Design the small gear on the motor that turns our robot's base. It drives a wheel of 88 teeth, module 1.5, 20° pressure angle, 14 mm wide, on a centre distance of 87 mm.

Distances are from the motor's mounting face, along its shaft. The wheel's teeth lie from 26 to 40 mm. The shaft is 19 mm in diameter and ends at 35 mm, with a 6 mm key standing 2.5 mm proud. The motor's centring rim takes the first 4 mm, and a 22 mm shoulder on the shaft the first 5 mm. The gear turns in a bore of 50 mm with its floor at 44 mm.

Peak torque is 15 Nm in both directions, at up to 3,400 rev/min, in grease. Play matters, since it shows at the tool. It must come off the shaft without a press. 300 a year.

The centre distance fixes 28 teeth: 1.5 × (88 + 28) / 2 = 87 mm. At 15 Nm the teeth carry 15 / 0.021 = 714 N, or about 97 MPa of root bending over the wheel's 14 mm. Constant reversing at speed asks for hard flanks, so it is 16MnCr5, hobbed and case hardened, with the bore ground afterwards.

The teeth are 18 mm wide, 2 mm over the wheel at each end, so axial scatter costs no contact. They are thinned by only 0.08 mm to limit play.

The wheel lies partly beyond the shaft's end, so a hub reaches back toward the motor and grips 30 mm of shaft. At 35 mm it is smaller than the 38.25 mm root circle, and the hob runs out freely. Only the toothed end is hardened. The hub stays soft for an M6 set screw, placed 90° from the keyway.

The part in build123d (millimetres):

```python
"""The pinion on the base's motor. z = 0 is its toothed end, 42 mm from the motor's mounting face, and z runs toward the motor."""

import math
from dataclasses import dataclass, field
from build123d import *

PITCH = {3: 0.5, 4: 0.7, 5: 0.8, 6: 1, 8: 1.25, 10: 1.5, 12: 1.75, 16: 2}
CLEARANCE = {3: 3.4, 4: 4.5, 5: 5.5, 6: 6.6, 8: 9, 10: 11, 16: 18}
COUNTERBORE = {3: 6.2, 4: 8, 5: 10, 6: 11, 8: 14, 10: 17.5}
DRILL_POINT = 140
ALLOWANCE = 5
LEAD = 0.5  # lead-in chamfer


def sign(side):
    return -1 if side[0] == "-" else 1


def point(side, height, at=(0, 0)):
    u, v = at
    return Vector({"X": (height, u, v), "Y": (u, height, v), "Z": (u, v, height)}[side[-1]])


def on(side, height, at=(0, 0)):
    """A place on a face, with its z pointing to that side."""
    return Plane(point(side, height, at), point(side, 0, (1, 0)), point(side, sign(side))).location


def polar(radius, angle, about=(0, 0)):
    return about[0] + radius * math.cos(math.radians(angle)), about[1] + radius * math.sin(math.radians(angle))


def circle(d, count, start=0, about=(0, 0)):
    return tuple(polar(d / 2, start + 360 * k / count, about) for k in range(count))


@dataclass(frozen=True)
class Flat:
    """A face milled to a level, over a box (u0, v0, u1, v1) that has air all round it."""
    name: str
    side: str
    level: float
    box: tuple
    stock: float = ALLOWANCE


@dataclass(frozen=True)
class Pocket:
    """A pocket, window or slot with round corners."""
    name: str
    side: str
    face: float
    floor: float
    box: tuple
    radius: float


@dataclass(frozen=True)
class Track:
    """A slot along an arc, between two angles."""
    name: str
    side: str
    face: float
    floor: float
    at: tuple
    radius: float
    angles: tuple
    width: float

    def plan(self, wall=0):
        with BuildSketch() as sketch:
            with BuildLine(mode=Mode.PRIVATE):
                middle = CenterArc(self.at, self.radius, self.angles[0], self.angles[1] - self.angles[0])
            SlotArc(middle, self.width + 2 * wall)
        return sketch.sketch


@dataclass(frozen=True)
class Contour:
    """The outside of a sketch, milled from a face down to a floor; stock: the most that stands round it."""
    name: str
    side: str
    face: float
    floor: float
    sketch: object
    stock: float
    cutter: float


@dataclass(frozen=True)
class Bore:
    """A round seat; one with a lead-in chamfer is an H7 fit. opened: the hole that is there before."""
    name: str
    side: str
    face: float
    floor: float
    d: float
    at: tuple = (0, 0)
    opened: float = 0
    lead: float = 0


@dataclass(frozen=True)
class Moat:
    """A round recess about an island that is left standing."""
    name: str
    side: str
    face: float
    floor: float
    d: float
    island: float
    at: tuple = (0, 0)


@dataclass(frozen=True)
class Holes:
    """A pattern of holes of one kind: "drill", "tap", "ream" or "flat" (flat-bottomed). sink: a counterbore's diameter and depth; frame: that of a slanted face."""
    name: str
    side: str
    face: float
    points: tuple
    d: float
    depth: float
    kind: str = "drill"
    through: bool = False
    sink: tuple = (0, 0)
    fine: float = 0
    frame: Location = field(default_factory=Location)

    @property
    def pitch(self):
        return self.fine or PITCH[self.d]

    @property
    def drill(self):
        return round({"tap": lambda: math.ceil(round((self.d - self.pitch) * 10, 6)) / 10, "ream": lambda: round(self.d - 0.2, 1)}.get(self.kind, lambda: self.d)(), 2)

    @property
    def sized(self):
        """How deep the hole has its full size."""
        return self.depth + (0 if not self.through else 2 * self.pitch + 0.2 if self.kind == "tap" else 0.5)

    @property
    def drilled(self):
        return self.sized + (2 * self.pitch if self.kind == "tap" else 0.5 if self.kind == "ream" else 0)

    @property
    def tip(self):
        return self.drilled + (0 if self.kind == "flat" else self.drill / 2 / math.tan(math.radians(DRILL_POINT / 2)))

    @property
    def mouths(self):
        return [self.frame * on(self.side, self.face, at) for at in self.points]

    @property
    def seats(self):
        """Where the screws' heads bear."""
        return [mouth * Pos(0, 0, -self.sink[1]) for mouth in self.mouths]

    @property
    def threads(self):
        ends = self.face, self.face - sign(self.side) * self.depth
        return [{"male": False, "d": self.d, "pitch": self.pitch, "from": list(point(self.side, ends[0], at)), "to": list(point(self.side, ends[1], at))} for at in self.points]


def tapped(name, side, face, points, size, depth, through=False, fine=0):
    return Holes(name, side, face, tuple(points), size, depth, "tap", through, fine=fine)


def cleared(name, side, face, points, size, depth, sunk=0):
    return Holes(name, side, face, tuple(points), CLEARANCE[size], depth, through=True, sink=(COUNTERBORE[size], sunk) if sunk else (0, 0))


def level(axis, height):
    return {"X": Plane.YZ.offset(height), "Y": Plane.XZ.offset(-height), "Z": Plane.XY.offset(height)}[axis[-1]]


def outline(*corners):
    """A sketch through corners (u, v), or (u, v, radius) where they are rounded."""
    with BuildSketch() as sketch:
        with BuildLine():
            Polyline(*(corner[:2] for corner in corners), close=True)
        make_face()
        for u, v, radius in (corner for corner in corners if len(corner) == 3):
            fillet(sketch.vertices().sort_by_distance((u, v, 0))[0], radius)
    return sketch.sketch


def panel(box, radius=0):
    """A rectangle (u0, v0, u1, v1) with round corners, or a slot if the radius is half its width."""
    width, height = box[2] - box[0], box[3] - box[1]
    with BuildSketch() as sketch:
        with Locations(((box[0] + box[2]) / 2, (box[1] + box[3]) / 2)):
            if not radius:
                Rectangle(width, height)
            elif 2 * radius > min(width, height) - 1e-6:
                SlotOverall(max(width, height), min(width, height), rotation=90 * (height > width))
            else:
                RectangleRounded(width, height, radius)
    return sketch.sketch


def prism(sketch, axis, start, end, draft=0, mode=Mode.ADD):
    """Extrudes a sketch along an axis; with draft it narrows toward the end."""
    way = point(axis, 1 if end > start else -1)
    faces = [face if face.normal_at().dot(way) > 0 else -face for face in (level(axis, start) * sketch).faces()]
    extrude(faces, abs(end - start), dir=way, taper=draft, mode=mode)


def turned(profile, axis="Z", at=(0, 0), mode=Mode.ADD):
    """Revolves a profile of (diameter, height) or (diameter, height, corner radius) about an axis."""
    centre, way, out = point(axis, 0, at), point(axis, 1), point(axis, 0, (1, 0))
    half = outline(*((corner[0] / 2, *corner[1:]) for corner in profile))
    revolve((Plane(centre, out, out.cross(way)) * half).faces(), Axis(centre, way), mode=mode)


def steps(bore, start, *lands):
    """The profile of a stepped ring or shaft: each land is (diameter, where it ends)."""
    profile, height = [(bore, start)], start
    for d, end in lands:
        profile += [(d, height), (d, end)]
        height = end
    return profile + [(bore, height)]


def machine(*features):
    """Cuts features from the part that is being built."""
    for feature in features:
        side, out = feature.side, sign(feature.side)
        if isinstance(feature, Flat):
            prism(panel(feature.box), side, feature.level, feature.level + out * feature.stock, mode=Mode.SUBTRACT)
        elif isinstance(feature, Pocket):
            prism(panel(feature.box, feature.radius), side, feature.floor, feature.face, mode=Mode.SUBTRACT)
        elif isinstance(feature, Track):
            prism(feature.plan(), side, feature.floor, feature.face, mode=Mode.SUBTRACT)
        elif isinstance(feature, Contour):
            with BuildSketch(mode=Mode.PRIVATE) as waste:
                offset(feature.sketch, feature.stock + 1)
                add(feature.sketch, mode=Mode.SUBTRACT)
            prism(waste.sketch, side, feature.floor, feature.face, mode=Mode.SUBTRACT)
        elif isinstance(feature, Bore):
            mouth = [(feature.d, feature.face - out * feature.lead)] if feature.lead else []
            turned([(0, feature.floor), (feature.d, feature.floor), *mouth, (feature.d + 2 * feature.lead, feature.face), (0, feature.face)], side, feature.at, Mode.SUBTRACT)
        elif isinstance(feature, Moat):
            turned(steps(feature.island, feature.floor, (feature.d, feature.face)), side, feature.at, Mode.SUBTRACT)
        else:
            lands = [(feature.sink[0], -feature.sink[1])] * bool(feature.sink[1]) + [(feature.d, -feature.sized)] + [(feature.drill, -feature.drilled)] * (feature.drilled > feature.sized)
            with BuildPart(mode=Mode.PRIVATE) as hole:
                turned(steps(0, 0, *lands)[:-1] + [(0, -feature.tip)])
            with Locations(*feature.mouths):
                add(hole.part, mode=Mode.SUBTRACT)


@dataclass(frozen=True)
class Servo:
    """Flange face at z = 0, shaft toward +z, sockets toward +x. ends: where flange, stator, brake and encoder end; low: its plugs lie flat, and their leads leave along it."""
    rating: str
    frame: float
    corner: float
    pilot: tuple
    bolt_circle: float
    bolt: int
    ends: tuple
    cap: float
    shaft: tuple
    key: tuple
    socket: tuple
    sockets: tuple
    grams: float
    end_thread: tuple = ()
    tapped_flange: bool = False
    low: bool = False

    def bolts(self, at=(0, 0), turn=0):
        return circle(self.bolt_circle, 4, 45 + turn, at)

    @property
    def holes(self):
        if not self.tapped_flange:
            return cleared("flange holes", "-Z", -self.ends[0], self.bolts(), self.bolt, self.ends[0])
        return tapped("flange threads", "+Z", 0, self.bolts(), self.bolt, self.ends[0] - 2.2 * PITCH[self.bolt], through=True)

    @property
    def shaft_thread(self):
        return tapped("shaft thread", "+Z", self.shaft[1], [(0, 0)], *self.end_thread)

    @property
    def plugs(self):
        """The ends of the power plug, which also feeds the brake, and of the encoder plug."""
        return [((self.frame if back < self.ends[2] else self.cap) / 2 + self.socket[1], 0, -back) for back in self.sockets]


SERVO_1800 = Servo("1.8 kW 220 V 7 A, 6 Nm", 110, 72, (95, 4), 130, 8, (12, 118, 158, 190), 64, (19, 35), (6, 2.5), (22, 16), (104, 174), 7400, (6, 16))
KEYWAY = 0.3  # over a key's back
J1_MODULE = 1.5
J1_PINION_TEETH = 28
J1_BACKLASH = 0.08
PINION_WIDTH = 18
PINION_HUB = 35
PINION_LENGTH = 37


def seat(d, mouth, floor):
    """The profile of a bore from its mouth, with the lead-in."""
    return [(d + 2 * LEAD, mouth), (d, mouth + math.copysign(LEAD, floor - mouth)), (d, floor)]


def spigot(d, tip, shoulder):
    """The profile of a land from its tip, with the lead-in."""
    return [(d - 2 * LEAD, tip), (d, tip + math.copysign(LEAD, shoulder - tip)), (d, shoulder)]


@dataclass(frozen=True)
class Round:
    """A turned piece: its outside and its bore, each as (diameter, z) from the top down."""
    outside: list
    bore: list

    @property
    def profile(self):
        return self.outside + self.bore[::-1]


def gear_teeth(module, teeth):
    """Involute teeth of 20 degrees, the first on +x."""
    pitch = module * teeth / 2
    base, root, tip = pitch * math.cos(math.radians(20)), pitch - 1.25 * module, pitch + module

    def half_angle(radius):
        involute = lambda r: math.tan(math.acos(min(base / r, 1))) - math.acos(min(base / r, 1))
        return math.degrees((math.pi * module / 2 - J1_BACKLASH) / (2 * pitch) + involute(pitch) - involute(radius))

    foot = max(base, root + 0.3 * module)
    with BuildSketch() as sketch:
        with BuildLine():
            for k in range(teeth):
                middle, gap = 360 * k / teeth, 360 / teeth
                for side in (-1, 1):
                    ThreePointArc(*(polar(r, middle + side * half_angle(r)) for r in (foot, (foot + tip) / 2, tip)))
                ThreePointArc(polar(tip, middle - half_angle(tip)), polar(tip, middle), polar(tip, middle + half_angle(tip)))
                ThreePointArc(polar(foot, middle + half_angle(foot)), polar(root, middle + gap / 2), polar(foot, middle + gap - half_angle(foot)))
        make_face()
    return sketch.sketch


def keyway(servo, length):
    prism(panel((0, -servo.key[0] / 2, servo.shaft[0] / 2 + servo.key[1] + KEYWAY, servo.key[0] / 2)), "Z", 0, length, mode=Mode.SUBTRACT)


PINION_D = J1_MODULE * (J1_PINION_TEETH + 2)
PINION = Round([*spigot(PINION_HUB, PINION_LENGTH, PINION_WIDTH), (PINION_D, PINION_WIDTH), (PINION_D, 0)], seat(SERVO_1800.shaft[0], PINION_LENGTH, 0))
PINION_SET_SCREW = tapped("set screw", "+Y", PINION_HUB / 2, [(0, (PINION_WIDTH + PINION_LENGTH) / 2)], 6, (PINION_HUB - SERVO_1800.shaft[0]) / 2 + 0.5, through=True)


def at(frame, x=0, y=0, z=0):
    return [round(value, 4) for value in (frame * Pos(x, y, z)).position]


with BuildPart() as pinion:
    prism(gear_teeth(J1_MODULE, J1_PINION_TEETH), "Z", 0, PINION_WIDTH)
    turned([(0, PINION_LENGTH), *PINION.outside[:3], (0, PINION_WIDTH)])
    turned([(0, PINION_LENGTH), *PINION.bore, (0, 0)], mode=Mode.SUBTRACT)
    keyway(SERVO_1800, PINION_LENGTH)
    machine(PINION_SET_SCREW)

result = pinion.part
```
